This plate, needed ten times a year, carries the foot of a vertical lead screw, 8 mm thick, in an outdoor percussion robot, through a 625 bearing (16 x 5, sealed) that is fitted from below and pulled up by as much as 250 N. From the screw axis, side plates stand at x ±17 with housings 4.15 deep, 50.1 wide and 15.1 high, and 2.9 x 16 screws enter from the left at y ±9, mid-height, through 4.85 mm of wood. It also holds two 4 mm guide rods, at x -5.5, y -19.5 and x 5.5, y 19.5; a 2 mm retainer underneath, on 2.9 x 13 screws at y ±13.5; and a switch on the front edge, on 2.2 mm screws at x -0.25 and 9.25.

Upward pull means that the bearing should press on solid wood, so its seat is cut 5 mm deep from below and 10 mm of plywood stays above it. A 9 mm sheet would leave 4. The 12.5 mm bore clears the turning inner ring but backs the outer one, whose land from 13.8 to 16 mm sees 250 / 51 = 4.9 MPa at the peak.

The seat is 16.1 mm wide, which gives epoxy room to bond the ring. The guide holes run through the full 15 mm, long enough to hold the rods upright once bonded.

Seat, bores and outline are routed from the underside in one set-up. The edges are then drilled in a jig: 2 mm pilots for the frame screws and 1.6 mm for the switch. The right edge stops 0.2 mm short of its housing's floor.

CAD program (build123d, mm):

```python
"""Bearing plate. Its underside is on z = 0. The arms pull the screw upward, so the bearing goes in from below, against the wood."""

from build123d import *

PLY = 9
THICK_PLY = 15
FIT = 0.1  # a mortise or housing is so much wider than what it takes
LEAD_IN = 0.5
TAPPING_PILOT = 2
PILOT_SPARE = 1
BODY_IN = 17  # centre to a body plate's inner face
MOTOR_W = 42.3
HOUSING_DEPTH = MOTOR_W / 2 - BODY_IN  # the tie bolt clamps the plates onto the motor
BEARING_D = 16
BEARING_W = 5
BEARING_SEAT = BEARING_D + FIT  # room for the epoxy
FOOT_Y = 25
FOOT_BORE = 12.5
RETAINER_T = 2
RETAINER_SCREWS, RETAINER_SCREW_L = [(0, s * 13.5) for s in (-1, 1)], 13
HOUSED_LEFT, HOUSED_RIGHT = BODY_IN + HOUSING_DEPTH, BODY_IN + HOUSING_DEPTH - 2 * FIT
FRAME_SCREW_Y, FRAME_SCREW_L = (-9, 9), 16
FRAME_PILOT_DEPTH = FRAME_SCREW_L - (PLY - HOUSING_DEPTH) + PILOT_SPARE
GUIDE_HOLE = 4.1
GUIDE_AT = (5.5, 19.5)
GUIDES = [(s * GUIDE_AT[0], s * GUIDE_AT[1]) for s in (-1, 1)]  # the front one, then the rear one
SWITCH_HOLES = 9.5
SWITCH_X = 4.5
SWITCH_PILOT = 1.6
SWITCH_PILOT_DEPTH = 7.5
SWITCH_SCREWS = [SWITCH_X + s * SWITCH_HOLES / 2 for s in (-1, 1)]
BASE = (Align.CENTER, Align.CENTER, Align.MIN)
HUNG = (Align.CENTER, Align.CENTER, Align.MAX)


def rims(part, axis, at, diameters):
    """The circular edges of these diameters that lie in the plane at that place along the axis."""
    return [e for e in part.edges().filter_by(GeomType.CIRCLE) if any(abs(2 * e.radius - d) < 1e-3 for d in diameters) and abs(e.arc_center.dot(axis.direction) - at) < 1e-3]


def along(origin, direction, turn=0):
    """A place whose z axis points along x or y, turned about it."""
    return Plane(origin, x_dir=(0, 1, 0) if direction[0] else (1, 0, 0), z_dir=direction).location * Rot(0, 0, turn)


LEFT = (-1, 0, 0)
FRONT = (0, -1, 0)

with BuildPart() as plate:
    with BuildSketch():
        with Locations((-HOUSED_LEFT, 0)):
            Rectangle(HOUSED_LEFT + HOUSED_RIGHT, 2 * FOOT_Y, align=(Align.MIN, Align.CENTER))
        Circle(FOOT_BORE / 2, mode=Mode.SUBTRACT)
        with Locations(*GUIDES):
            Circle(GUIDE_HOLE / 2, mode=Mode.SUBTRACT)
    extrude(amount=THICK_PLY)
    Cylinder(BEARING_SEAT / 2, BEARING_W, align=BASE, mode=Mode.SUBTRACT)
    chamfer(rims(plate, Axis.Z, 0, [BEARING_SEAT]) + rims(plate, Axis.Z, THICK_PLY, [GUIDE_HOLE]), LEAD_IN)
    with Locations(*RETAINER_SCREWS):
        Cylinder(TAPPING_PILOT / 2, RETAINER_SCREW_L - RETAINER_T + PILOT_SPARE, align=BASE, mode=Mode.SUBTRACT)
    with Locations(*[along((-HOUSED_LEFT, y, THICK_PLY / 2), LEFT) for y in FRAME_SCREW_Y]):
        Cylinder(TAPPING_PILOT / 2, FRAME_PILOT_DEPTH, align=HUNG, mode=Mode.SUBTRACT)
    with Locations(*[along((x, -FOOT_Y, THICK_PLY / 2), FRONT) for x in SWITCH_SCREWS]):
        Cylinder(SWITCH_PILOT / 2, SWITCH_PILOT_DEPTH, align=HUNG, mode=Mode.SUBTRACT)

result = plate.part
```
